- The right side of a sprue picker's beam: it holds the beam's end plate out from the tower.
- Datum: the tower's side face at mid height (x = 0, outward positive) and the tower's rear edge (y = 0, beam forward).
- Tower: four M5 threads at y 15 and 43, z ±10.5; two 5 mm dowels at y 15 and 43, z 0, standing out 3.5 mm.
- End plate: its rear face is at y 424, with M5 screws along the beam at x 6, z ±19.
- A carriage runs 4 mm inside x = 0, and its stop block slides 1 mm inside it.
- A scale strip, 370 × 11 mm, must be readable from above and from the side.
- Load: 170 N up or down at the far end with each stop of the arm.
- 400 a year. The left side needs 400 more with the same outline.

Eight hundred equal lengths a year justify an extrusion die, and 6063-T6 takes a hollow section with thin walls. The rail is sawn to 424 mm and then only drilled, reamed and tapped.

The section is 56 mm high and about 25.5 mm wide, with a flat inner web 4 mm thick against the tower. The hollow narrows near the web's corners. That leaves solid metal for two 4.2 mm screw ports at z ±19, which are tapped M5 at the front end.

The dowels carry the load: 170 N × 409 mm / 28 mm = 2.5 kN on the forward one. Without its chamfer it bears on 3 mm of the web, so the pressure is 2,480 / (5 × 3) = 165 MPa. The screws then only hold the rail on. Their heads sit inside on the web, reached through 9 mm holes in the outer wall.

The outer face is crowned, with a sloping flat above and below. The upper flat takes the scale at an angle that can be read from above and from the side.

The part in FreeCAD (millimetres):

```python
"""Rail. The origin is the brief's datum, but the beam runs toward -y: the brief's y 15 is -15 here."""

import math
import FreeCAD as App
import Part
from FreeCAD import Vector

RIGHT = Vector(1, 0, 0)
LEFT = Vector(-1, 0, 0)
BACK = Vector(0, 1, 0)
CLEAR = {3: 3.4, 4: 4.5, 5: 5.5, 6: 6.6, 8: 9, 10: 11}
EDGE_BREAK = 0.3  # on cut edges that a hand meets

BEAM_H = 56
RAIL_ROWS = (-15, -43)
RAIL_SCREWS = [(y, z) for y in RAIL_ROWS for z in (-10.5, 10.5)]
RAIL_DOWEL_D = 5
RAIL_L, RAIL_W = 424, 25
RAIL_SHOULDER, RAIL_CHEEK = (17, BEAM_H / 2), (23.5, 14)
RAIL_HALF = [(0, BEAM_H / 2, 1), (*RAIL_SHOULDER, 3), (*RAIL_CHEEK, 6), (RAIL_W + 1, 0, 30)]
RAIL_OUTLINE = RAIL_HALF + [(x, -z, r) for x, z, r in RAIL_HALF[-2::-1]]
RAIL_VOID_HALF = [(4, 15, 1), (10.5, 15, 2), (10.5, 25, 1), (15, 25, 1), (20.5, 13.5, 3), (23, 0, 27)]
RAIL_VOID = RAIL_VOID_HALF + [(x, -z, r) for x, z, r in RAIL_VOID_HALF[-2::-1]]
RAIL_PORTS, RAIL_PORT_D, RAIL_WALL = [(6, -19), (6, 19)], 4.2, 4

# Holes are (at, way, diameter, depth)
RAIL_PORT_HOLES = [(Vector(x, -RAIL_L, z), BACK, RAIL_PORT_D, RAIL_L) for x, z in RAIL_PORTS]
RAIL_END_HOLES = [(Vector(x, -RAIL_L, z), BACK, 5, 16) for x, z in RAIL_PORTS]
RAIL_SIDE_HOLES = [
    hole
    for y, z in RAIL_SCREWS
    for hole in (
        (Vector(RAIL_W + 1, y, z), LEFT, 9, RAIL_W + 1 - RAIL_WALL),
        (Vector(RAIL_WALL, y, z), LEFT, CLEAR[5], RAIL_WALL),
    )
]
RAIL_DOWEL_HOLES = [(Vector(0, y, 0), RIGHT, RAIL_DOWEL_D + 0.03, RAIL_WALL) for y in RAIL_ROWS]


def corners(outline, y):
    """For each corner of an outline: where its round starts, its middle, and where it ends."""
    points = [Vector(x, y, z) for x, z, _ in outline]
    rounds = []
    for i, p in enumerate(points):
        r = outline[i][2]
        a = (points[i - 1] - p).normalize()
        b = (points[(i + 1) % len(points)] - p).normalize()
        half = math.acos(max(-1, a.dot(b))) / 2
        reach = r / math.tan(half)
        middle = p + (a + b).normalize() * (r / math.sin(half) - r)
        rounds.append((p + a * reach, middle, p + b * reach))
    return rounds


def profile(outline, y):
    """A face from corners (x, z, radius)."""
    rounds, edges = corners(outline, y), []
    for (start, middle, end), (onward, _, _) in zip(rounds, rounds[1:] + rounds[:1]):
        edges.append(Part.Arc(start, middle, end).toShape())
        edges.append(Part.LineSegment(end, onward).toShape())
    return Part.Face(Part.Wire(edges))


def prism(outline, start, end):
    """Extrudes an outline along y."""
    return profile(outline, start).extrude(Vector(0, end - start, 0))


def drill(shape, holes):
    """Cuts holes. Threads are plain at their major diameter."""
    over = 0.01
    for at, way, d, depth in holes:
        shape = shape.cut(Part.makeCylinder(d / 2, depth + over, at - way * over, way))
    return shape


rail = prism(RAIL_OUTLINE, -RAIL_L, 0).cut(prism(RAIL_VOID, -RAIL_L, 0))
front, *_, rear = sorted(rail.Faces, key=lambda f: f.CenterOfMass.y)
rail = rail.makeChamfer(EDGE_BREAK, front.OuterWire.Edges + rear.Edges)
rail = drill(rail, RAIL_PORT_HOLES + RAIL_END_HOLES + RAIL_SIDE_HOLES + RAIL_DOWEL_HOLES)

result = rail.removeSplitter()
Part.show(result)
```
